A server drive needs a part that cools its chips (9.9 W) and carries its board and connector, 500,000 a year (x from centreline, y from connector end, z from mounting face). It sits on a 69.2 by 100 mm housing rim at z 11.9, 1.3 mm wide, with columns in to x ±28.2 at y 14 and 90.6, under a cover at z 12.7, clamped by M2 screws at x ±30.1; air at 2.5 m/s enters rear notches 18 mm wide at x ±18.1, above z 2.9, and leaves over the connector, top z 5.3. M2 screws hold the board's top at z 5.3, at (±29.6, 21), (±29.6, 82.4) and, with the connector's 50 N push, (±24.4, 10); the board ends at y 91, but for a 16 mm wide tab to y 98 between the notches; 1.25 mm pads cover a 21 mm square controller at (0, 37), top z 6.9, and, at z 6.5, DRAM, 13 by 26.7 mm at (−19.3, 37), and flash, 51.6 by 18 mm at (0, 68).

Chips below and air above suggest a trough: a 1.2 mm plate with pads under it and fins on top. Die-cast aluminium A380 forms both, with one slide for the rear vents.

Nine fins, 83 mm long at 5.3 mm pitch, reach the cover. They are about 1 mm thick at the tip and 1.4 mm at the root, for draft. The channel is open at the connector end with about 150 mm², more than the 135 mm² of the vent cells, so the outlet does not throttle the air. Ramps lead from the vents up over the board.

The plate lies 0.9 mm above the controller, and pedestals reach down to the same gap over DRAM and flash, so every pad is squeezed by 28%.

Six posts are faced to one height, since they set that of the connector. A step below the rim drops into the housing with 0.25 mm a side. The 0.8 mm rim is cast 0.4 mm thicker and milled.

The part in CadQuery (millimetres):

```python
"""Heat sink."""

from math import radians, tan
import cadquery as cq

WIDTH, LENGTH, HEIGHT = 69.85, 100.2, 14.7  # the lid's coat comes on top of the height
MOUNT_X = 61.72 / 2
MOUNT_YS = (14, 90.6)
M2 = 2
M2_CORE = 1.6
M2_MOUTH = 2.2
DRILL_POINT = 140
DRAFT = 2
CORE_DRAFT = 3
STEP_DRAFT = 10
PLAY = 0.1
STOCK = 0.25
FIT = 0.25  # a side, between cast, moulded and routed pieces; it takes the coat too
BASE_W = 69.2
FRONT_Y = 0.2
CORNER_R = 3.5
RIM_Z = 11.9
WALL = 1.3
COLUMN_R = 2.7
COLUMN_BLEND = 1.5
ROOT_R = 0.8
NOTCH_R = 0.5
CASE_X = 30.1
CASE_HOLE = 2.6
RIM_INSET, LID_Z, RIM_STOCK = 0.3, 12.7, 0.4
VENT_X, VENT_W, VENT_Z, VENT_R = 18.1, 17.5, 3.1, 0.8
CELL_W, CELL_PITCH, CELL_ROWS = 6.8, 7.9, ((4.3, 8.3), (9.4, 11))
MOUTH, RAMP = 2, 10
TROUGH_W, TROUGH_WALL, STEP_Z, RIB_T = 55, 1.2, 11.2, 1.5
FINS, FIN_PITCH, FIN_T, FIN_L, FIN_Y, CHANNEL_R = 9, 5.3, 1, 83, 44.5, 2.5
POST_X, POST_YS, POST_D, POST_TAP, POST_DRILL = 29.6, (21, 82.4), 5, 5.4, 6.2
PLUG_X = -4.8
ROOT_Y = 4.6
BACK_Y = 6.9
PLUG_TOP = 5.3
TONGUE_T = 1.23
TONGUE_Z = 3.5
GUIDE_SPAN = 42.7
EAR_X = 24.4
EAR_SCREW_Y = 10
BOARD_T = 1.2
CONTROLLER, CONTROLLER_AT = (21, 21, 1.6), (0, 37)
FLASH, FLASH_PITCH, FLASH_Y = (12, 18, 1.2), 13.2, 68
DRAM, DRAM_PITCH, DRAM_X = (13, 7.5, 1.2), 9.6, -19.3
PAD_GAP = 0.9
PAD_R = 1
BASE_L, MID_Y = LENGTH - FRONT_Y, (LENGTH + FRONT_Y) / 2
VENT_Y, TROUGH_L = LENGTH - PLAY, BASE_L - 2 * (WALL + RIM_INSET)
PLUG_W, TONGUE_TOP = GUIDE_SPAN - 2 * PLUG_X, TONGUE_Z + TONGUE_T / 2
BOARD_TOP = TONGUE_TOP + BOARD_T
PLATE_Z = BOARD_TOP + CONTROLLER[2] + PAD_GAP
CHANNEL_Z, CAST_TOP = PLATE_Z + TROUGH_WALL, LID_Z + RIM_STOCK
CASE_SCREWS = [(side * CASE_X, y) for side in (-1, 1) for y in MOUNT_YS]
POSTS = [(side * POST_X, y) for side in (-1, 1) for y in POST_YS]
PLUG_POSTS = [(-EAR_X, EAR_SCREW_Y), (EAR_X, EAR_SCREW_Y)]
FLASH_PAD, DRAM_PAD = (3 * FLASH_PITCH + FLASH[0], FLASH[1]), (DRAM[0], 2 * DRAM_PITCH + DRAM[1])


def up(z):
    """A workplane at height z that faces the lid."""
    return cq.Workplane("XY", origin=(0, 0, z))


def down(z, y=0):
    """A workplane at height z that faces the mounting pads."""
    return cq.Workplane(cq.Plane((0, y, z), (-1, 0, 0), (0, 0, -1)))


def inward(y):
    """A workplane (x, z) at y that faces the plug end."""
    return cq.Workplane("XZ", origin=(0, y, 0))


def rounded(width, length, radius):
    return cq.Sketch().rect(width, length).vertices().fillet(radius).reset()


def outline(inset=0):
    plan = rounded(BASE_W - 2 * inset, BASE_L - 2 * inset, CORNER_R - inset)
    return plan.moved(cq.Location((0, MID_Y, 0)))


def base_inside(play=0, inset=0):
    """The room inside the base's rim, round the four screw columns."""
    beside_columns = cq.selectors.BoxSelector(
        (-WIDTH / 2, 2 * CORNER_R, -1), (WIDTH / 2, LENGTH - 1.5 * CORNER_R, 1)
    ) - cq.selectors.BoxSelector((-MOUNT_X - PLAY, 0, -1), (MOUNT_X + PLAY, LENGTH, 1))
    return (
        outline(WALL + play + inset)
        .reset()
        .push([(side * WIDTH / 2, y) for side in (-1, 1) for y in MOUNT_YS])
        .slot(WIDTH - 2 * MOUNT_X, 2 * (COLUMN_R + play + inset), mode="s")
        .reset()
        .vertices(beside_columns)
        .fillet(COLUMN_BLEND - inset)
        .reset()
    )


def vent_face():
    height = RIM_Z - VENT_Z
    top, bottom = VENT_W / 2, VENT_W / 2 - height * tan(radians(DRAFT))
    return (
        cq.Sketch()
        .polygon([(-bottom, VENT_Z), (bottom, VENT_Z), (top, RIM_Z), (-top, RIM_Z), (-bottom, VENT_Z)])
        .vertices("<Y")
        .fillet(VENT_R)
        .reset()
    )


def tapped_hole(d, core, thread, drilled, mouth):
    """A countersunk hole into -z, with the drill's point; blind in the board's four posts, through the plate in the plug's two."""
    point = core / 2 / tan(radians(DRILL_POINT / 2))
    return (
        cq.Workplane("XZ")
        .polyline([(0, 0), (0, -drilled - point), (core / 2, -drilled), (core / 2, -thread), (d / 2, -thread),
                   (d / 2, (d - mouth) / 2), (mouth / 2, 0)])
        .close()
        .revolve(360, (0, 0, 0), (0, 1, 0))
    )


def channel_plan():
    """Runs out past the plug end, where the air leaves between the fins at their full section"""
    length = LENGTH + CHANNEL_R
    plan = rounded(TROUGH_W - 2 * TROUGH_WALL, length, CHANNEL_R)
    return plan.moved(cq.Location((0, MID_Y + TROUGH_L / 2 - TROUGH_WALL - length / 2, 0)))


def ramp(mouth_z, top_z):
    """The room over a slope that climbs from the vents' mouths, clear of the board."""
    start = VENT_Y - MOUTH
    return (
        cq.Workplane("YZ")
        .polyline([(start - RAMP, top_z), (start, mouth_z), (VENT_Y, mouth_z), (VENT_Y, CAST_TOP), (start - RAMP, CAST_TOP)])
        .close()
        .extrude(WIDTH / 2, both=True)
    )


def air_channel():
    """The room between the fins, with the two ramps that lead up to it."""
    depth = CAST_TOP - CHANNEL_Z
    ramps = (
        down(CAST_TOP, VENT_Y - MOUTH - (RAMP + WALL) / 2)
        .rarray(2 * VENT_X, 1, 2, 1)
        .placeSketch(rounded(VENT_W - 2 * TROUGH_WALL, RAMP + WALL, ROOT_R))
        .extrude(CAST_TOP - VENT_Z, taper=DRAFT)
        .intersect(ramp(VENT_Z + TROUGH_WALL, CHANNEL_Z))
    )
    fins = (
        cq.Workplane("XY", origin=(0, FIN_Y, CHANNEL_Z))
        .rarray(FIN_PITCH, 1, FINS, 1)
        .slot2D(FIN_L, FIN_T + 2 * depth * tan(radians(CORE_DRAFT)), 90)
        .extrude(depth, taper=CORE_DRAFT)
    )
    return (
        down(CAST_TOP)
        .placeSketch(channel_plan())
        .extrude(depth, taper=CORE_DRAFT)
        .cut(fins)
        .faces("<Z")
        .edges()
        .fillet(NOTCH_R)
        .union(ramps)
    )


def inlet_cells():
    cells = inward(VENT_Y)
    for low, high in CELL_ROWS:
        row = [(side * VENT_X + cell * CELL_PITCH / 2, (low + high) / 2) for side in (-1, 1) for cell in (-1, 1)]
        cells = cells.union(
            inward(VENT_Y).pushPoints(row).rect(CELL_W, high - low).extrude(MOUTH + NOTCH_R, taper=CORE_DRAFT)
        )
    return cells


def case_holes(z):
    """Cored holes for the case screws, which widen from z toward the lid."""
    return up(z).pushPoints(CASE_SCREWS).circle(CASE_HOLE / 2).extrude(HEIGHT - z, taper=-CORE_DRAFT)


def sink_casting():
    """The heat sink as cast, with stock on its rim, fin tips and posts."""
    # Vents
    sink = (
        inward(VENT_Y)
        .pushPoints([(-VENT_X, 0), (VENT_X, 0)])
        .placeSketch(vent_face())
        .extrude(MOUTH + RAMP)
        .intersect(ramp(VENT_Z - RIM_INSET, PLATE_Z - RIM_INSET))
    )
    # Rim, and the step that locates it in the base
    rim = up(RIM_Z).placeSketch(outline(RIM_INSET - STOCK)).extrude(CAST_TOP - RIM_Z).cut(case_holes(RIM_Z))
    step_h = RIM_Z - STEP_Z
    step = (
        down(RIM_Z)
        .placeSketch(
            base_inside(FIT),
            base_inside(FIT, step_h * tan(radians(STEP_DRAFT))).moved(cq.Location((0, 0, step_h))),
        )
        .loft(ruled=True)
    )
    sink = sink.union(rim).union(step)
    # Trough, and a rib that stops the plug when it is knocked
    trough = down(RIM_Z, MID_Y).rect(TROUGH_W, TROUGH_L).extrude(RIM_Z - PLATE_Z, taper=DRAFT)
    sink = sink.union(trough)
    sink = (
        sink.edges()
        .filter(lambda e: abs(e.Center().z - STEP_Z) < PLAY and abs(e.Center().x) < TROUGH_W / 2 and e.Length() > FIN_L)
        .fillet(FIT)
    )
    rib = (
        down(PLATE_Z, (ROOT_Y + BACK_Y) / 2)
        .slot2D(PLUG_W - 2 * WALL, RIB_T)
        .extrude(PLATE_Z - PLUG_TOP - FIT, taper=CORE_DRAFT)
    )
    sink = (
        sink.union(rib)
        .edges(cq.selectors.BoxSelector((-PLUG_W / 2, ROOT_Y, PLATE_Z - PLAY), (PLUG_W / 2, BACK_Y, PLATE_Z + PLAY)))
        .fillet(NOTCH_R)
    )
    # Posts for the board, with their webs, and for the plug
    for places, root in (POSTS, STEP_Z), (PLUG_POSTS, PLATE_Z):
        sink = sink.union(
            down(root).pushPoints(places).circle(POST_D / 2).extrude(root - BOARD_TOP + STOCK, taper=DRAFT)
        )
    webs = (
        down(STEP_Z)
        .pushPoints([(side * TROUGH_W / 2, y) for side in (-1, 1) for y in POST_YS])
        .rect(POST_D, 2 * RIB_T)
        .extrude(STEP_Z - PLATE_Z, taper=DRAFT)
    )
    sink = sink.union(webs)
    # Pedestals over flash and DRAM
    pad_z = BOARD_TOP + FLASH[2] + PAD_GAP
    for size, place in (FLASH_PAD, (0, FLASH_Y)), (DRAM_PAD, (DRAM_X, CONTROLLER_AT[1])):
        sink = sink.union(
            up(pad_z).pushPoints([place]).placeSketch(rounded(*size, PAD_R)).extrude(PLATE_Z - pad_z, taper=-STEP_DRAFT)
        )
    return sink.cut(air_channel()).cut(inlet_cells())


sink = sink_casting()

# The rim's bright edge and the lid's seat are milled
edge = (
    up(RIM_Z)
    .placeSketch(outline(-1))
    .extrude(CAST_TOP - RIM_Z)
    .cut(up(RIM_Z).placeSketch(outline(RIM_INSET)).extrude(CAST_TOP - RIM_Z))
)
seat = cq.Workplane("XY", origin=(0, MID_Y, LID_Z)).box(2 * WIDTH, 2 * LENGTH, HEIGHT, centered=(True, True, False))
sink = sink.cut(edge).cut(seat)

# The posts are faced to one height, which sets that of the plug
facing = cq.Workplane("XY").circle(POST_D / 2).extrude(-STOCK)
hole = tapped_hole(M2, M2_CORE, POST_TAP, POST_DRILL, M2_MOUTH).rotate((0, 0, 0), (1, 0, 0), 180)
for x, y in POSTS + PLUG_POSTS:
    sink = sink.cut(facing.translate((x, y, BOARD_TOP))).cut(hole.translate((x, y, BOARD_TOP)))

result = sink
```
